We need the removable top of a tracked robot's steel hull. It keeps splashes off the drives and battery below. Sizes: x forward from the tracks' middle, y across from the centreline, z up from the ground.
- The hull is 380 wide. Its top is level at z 359, from x −322 to 386, then slopes down to x 442, z 327.
- M5 threads in the hull: x −303, −200, 40 and 280 at y ±168; and on the slope, 30 from its top, at y ±80 and ±165.
- Two equipment rails, 30 wide, lie on top at y ±110. M5 screws at x −265, −110, 70, 200 and 330 hold them through the deck to ledges that run from y 96 to the hull's sides. They carry 700 N in all.
- A cable seal for a 40 mm hole in 3 mm sheet sits at x −20, y 0.
- 100 a year.

The rails stand almost wholly over the ledges, 29 of their 30 mm, so the 700 N passes straight down and the deck is only clamped between them. It needs no ribs. A single laser-cut sheet of 3 mm S235 is enough, and suits the cable seal.

One bend of 30° carries the sheet over the front slope, so there is no seam across the top where water could stand. In the middle it stops 3 mm short of the slope's lower end. At 378 mm it is 1 mm narrower than the hull on each side, and its corners are rounded. It is bedded on a film of sealant all round, because water would creep in between bare sheet and the hull.

Twenty-two screws have to find threads in a welded hull, which is never quite true. Their holes are therefore 6 mm for M5, which gives each screw half a millimetre all round. The 40 mm cable hole is on the centreline.

The part in build123d (millimetres):

```python
"""Deck. Here x runs across the hull and y forward, the other way about from the brief; z is up from the ground."""

from functools import cache
from itertools import accumulate
from math import atan2, degrees, dist, radians, tan
from build123d import *

HULL_Y = 190
HULL_T = 3
HULL_TOP = 359
TAIL_TOP = (-322, HULL_TOP)
NOSE_TOP = (442, 327)
BROW = (386, HULL_TOP)
DECK_PATH = [TAIL_TOP, BROW, NOSE_TOP]
BROW_SCREWS, BROW_SCREW_RUN = (-165, -80, 80, 165), 30
DECK_SCREW_X, DECK_SCREW_Y, TAIL_SCREW_X = (-200, 40, 280), 168, -303
DUCT_X, DUCT_D = -20, 40  # the cable seal's hole: its place along the hull, and its diameter
RAIL_Y = 110
RAIL_SCREW_X = (-265, -110, 70, 200, 330)
CLEAR = {3: 3.4, 4: 4.5, 5: 5.5, 6: 6.6, 8: 9, 10: 11}


def outline(points, cut=fillet):
    """A closed outline through (x, y) or (x, y, size): a corner with a size is rounded, or chamfered."""
    if sum(a[0] * b[1] - a[1] * b[0] for a, b in zip(points, [*points[1:], points[0]])) < 0:
        points = points[::-1]
    with BuildSketch() as shape:
        Polygon(*[p[:2] for p in points], align=None)
        for x, y, size in (p for p in points if len(p) > 2):
            cut(shape.vertices().sort_by_distance((x, y, 0))[0], size)
    return shape.sketch


def both_sides(half):
    """An outline's points on +x, then their mirror images."""
    return [*half, *[(-p[0], *p[1:]) for p in half[::-1]]]


def slab(sketch, low, high, at=Location(), mode=Mode.ADD):
    extrude(at * Pos(0, 0, low) * sketch, high - low, mode=mode)


def pierce(d, points):
    """Round holes in a sketch."""
    with Locations(*points):
        Circle(d / 2, mode=Mode.SUBTRACT)


def runs_of(path):
    """How far along a bent sheet's section each corner lies."""
    return [0, *accumulate(dist(a, b) for a, b in zip(path, path[1:]))]


def on_sheet(path, x, run):
    """The place of a blank's point (x, run) on the bent sheet; z points into the metal."""
    runs = runs_of(path)
    k = max(i for i in range(len(path) - 1) if runs[i] <= run)
    heading = degrees(atan2(path[k + 1][1] - path[k][1], path[k + 1][0] - path[k][0]))
    return Pos(x, *path[k]) * Rot(heading, 0, 0) * Pos(0, run - runs[k], 0)


def fold(blank, path, t, radius=None):
    """Bends a blank, drawn as (x, run), along a section (y, z). The metal lies left of the path; radius is the inside one."""
    runs, radius = runs_of(path), radius or t
    headings = [degrees(atan2(b[1] - a[1], b[0] - a[0])) for a, b in zip(path, path[1:])]
    turns = [0, *[(b - a + 180) % 360 - 180 for a, b in zip(headings, headings[1:])], 0]
    setback = [(radius + t * (a > 0)) * tan(radians(abs(a) / 2)) if a else -20 for a in turns]
    for k in range(len(headings)):
        low, high = runs[k] + setback[k], runs[k + 1] - setback[k + 1]
        at = on_sheet(path, 0, runs[k]) * Pos(0, -runs[k], 0)
        slab(blank & outline([(-2000, low), (2000, low), (2000, high), (-2000, high)]), 0, t, at)
        if turns[k + 1]:
            axis = Axis((0, high, radius + t if turns[k + 1] > 0 else -radius), (1 if turns[k + 1] > 0 else -1, 0, 0)).located(at)
            for strip in (blank & outline([(-2000, runs[k + 1]), (2000, runs[k + 1]), (2000, runs[k + 1] + 0.01), (-2000, runs[k + 1] + 0.01)])).faces():
                box = strip.bounding_box()
                revolve(at * (Plane.XZ.offset(-high) * outline([(box.min.X, 0), (box.max.X, 0), (box.max.X, t), (box.min.X, t)])), axis, abs(turns[k + 1]))


DECK_SCREWS = [(y, x - TAIL_TOP[0]) for x in (TAIL_SCREW_X, *DECK_SCREW_X) for y in (-DECK_SCREW_Y, DECK_SCREW_Y)] + [(y, runs_of(DECK_PATH)[1] + BROW_SCREW_RUN) for y in BROW_SCREWS]


@cache
def make_deck():
    end = runs_of(DECK_PATH)[-1] - 3
    with BuildSketch() as blank:
        add(outline(both_sides([(HULL_Y - 1, 0, 6), (HULL_Y - 1, end - 20, 8), (90, end, 200)])))
        pierce(CLEAR[5] + 0.5, DECK_SCREWS + [(y, x - TAIL_TOP[0]) for x in RAIL_SCREW_X for y in (-RAIL_Y, RAIL_Y)])
        pierce(DUCT_D, [(0, DUCT_X - TAIL_TOP[0])])
    with BuildPart() as deck:
        fold(blank.sketch, DECK_PATH, HULL_T)
    return deck.part


result = make_deck()
```
